- Stiffens a drone's thin deck under its two battery packs and gives their trays something to screw to.
- Datum: middle of the beam, on the deck's top face; y runs along it.
- Deck: 1.5 mm aluminium with large windows. An uncut strip 42 mm wide runs under the beam.
- Walls of the hull's side members stand at y = ±196.
- A power bar crosses the middle with its underside at z = 20.
- Each tray is flat, reaches from y = 48 to 178 on its side, and needs M4 threads at y = ±63 and ±163.
- In a full-throttle climb without cargo, 3.5 g, each pack puts 148 N on the beam at y = ±113.
- 20 a year.

If the deck helps not at all, the beam spans 388 mm and bends with 148 N x 81 mm = 12.0 N m. Stock 6061 channel, 25 x 12 x 1.5 mm, has a section modulus of about 102 mm³ at its flange edges where a 7.1 mm hole weakens it, so it sees 118 MPa. In temper T6, which yields at 240 MPa, that is comfortable, and at 12 mm high it stays 8 mm under the power bar.

The channel lies on its back, open upward, so its wide face sits on the deck. Six 4 mm rivets tie the two together. Four 7.1 mm holes take clinched M4 standoffs that end level with the flanges, so a tray rests on flanges and threads alike and its screws don't pull the channel in. Sawing to 388 mm leaves 2 mm at each end. Apart from the cut, all it needs is one drilling jig.

The part in CadQuery (millimetres):

```python
"""Battery beam."""

import cadquery as cq

STANDOFF_HOLE = {3: 4.2, 4: 7.1}
RIVET_HOLE = 4.2
PACK_AT = (-110, 113)
BEAM, BEAM_X, BEAM_LENGTH, BEAM_RIVETS = (25, 12, 1.5), 110, 388, (36, 110, 184)  # beams across the deck under the packs' ends
TRAY_SCREWS = (BEAM_X, 50)


def corners(*points):
    """Each point in all four quadrants."""
    return [(a * x, b * y) for x, y in points for a in (-1, 1) for b in (-1, 1)]


def both_ways(values):
    return [s * v for v in values for s in (-1, 1)]


def channel(size, start, end):
    """Along X, with its back on z = 0."""
    w, h, wall = size
    return (
        cq.Workplane("YZ", origin=(start, 0, 0))
        .polyline([
            (-w / 2, 0),
            (w / 2, 0),
            (w / 2, h),
            (w / 2 - wall, h),
            (w / 2 - wall, wall),
            (-w / 2 + wall, wall),
            (-w / 2 + wall, h),
            (-w / 2, h),
        ])
        .close()
        .extrude(end - start)
    )


PACKS = [(PACK_AT[0], s * PACK_AT[1]) for s in (-1, 1)]
TRAY_HOLES = [(px + x, py + y) for px, py in PACKS for x, y in corners(TRAY_SCREWS)]
BEAM_DRILLING = {RIVET_HOLE: both_ways(BEAM_RIVETS), STANDOFF_HOLE[4]: sorted({y for _, y in TRAY_HOLES})}

beam = channel(BEAM, -BEAM_LENGTH / 2, BEAM_LENGTH / 2)
for d, places in BEAM_DRILLING.items():
    beam = (
        beam.copyWorkplane(cq.Workplane("XY", origin=(0, 0, BEAM[2])))
        .pushPoints([(x, 0) for x in places])
        .hole(d)
    )

result = beam
```
